A window is needed for the face of a small indoor robot, to protect a matrix of 16 × 8 lamps and the sensors beside it while letting visible and infrared light through. It goes into a rebate 60.2 × 29.2 mm with 6.1 mm corners, 1.0 mm deep, round an opening of 58 × 27.5 mm whose centre lies 0.25 mm below the rebate's; from the rebate's centre, a range sensor lies 10.4 mm up, its face 0.5 mm behind the rebate's floor, with infrared emitters 5 mm to either side. Children push on it with 50 N for some seconds, and 50,000 are needed a year.

The window has to bear a thumb and stay clear, so it is moulded in polycarbonate in a polished cavity. A smoke tint that passes infrared hides the board while the lamps are off.

It is 60 × 29 mm and 2.6 mm thick: 1.0 in the rebate, where glue holds it, and 1.6 proud. Taken as a strip 27.5 mm wide over the 27.5 mm opening, 50 N gives 50 × 27.5 / 4 = 344 N mm on 31 mm³, or 11 MPa, well within what PC bears. The proud edge is rounded by 1.5 mm, so fingers don't catch on it.

A thick window in front of a range sensor throws part of its light back. A slot of 14.4 × 3.6 mm in the outer face therefore thins the lens to 1.2 mm there, and is long enough to cover the two emitters as well. The inner face stays flat.

The model, in CadQuery:

```python
"""Lens. The origin lies on the floor under the robot's middle and the face looks toward -y; the rebate's centre is at x = 0, z = 29.2."""

import cadquery as cq

FRONT = -44.5
LENS_W, LENS_H, LENS_R, LENS_Z, LENS_PROUD = 60, 29, 6, 29.2, 1.6
LENS_SEAT = FRONT + 1
EYE_W = 14.4
EYE_H = 3.6
EYE_Z = 39.6
EYE_T = 1.2  # the lens's thickness before the range sensor, which lies 0.5 behind it
FACING = "XZ"  # x across, y up, z out of the face

outside = LENS_PROUD - FRONT
lens = (
    cq.Workplane(FACING, origin=(0, LENS_SEAT, LENS_Z))
    .rect(LENS_W, LENS_H)
    .extrude(outside + LENS_SEAT)
    .edges("|Y")
    .fillet(LENS_R)
    .faces("<Y")
    .edges()
    .fillet(LENS_PROUD - 0.1)
)

# thin window for the range sensor
window = (
    cq.Workplane(FACING, origin=(0, LENS_SEAT - EYE_T, EYE_Z))
    .slot2D(EYE_W, EYE_H)
    .extrude(outside + LENS_SEAT - EYE_T)
)

result = lens.cut(window)
```
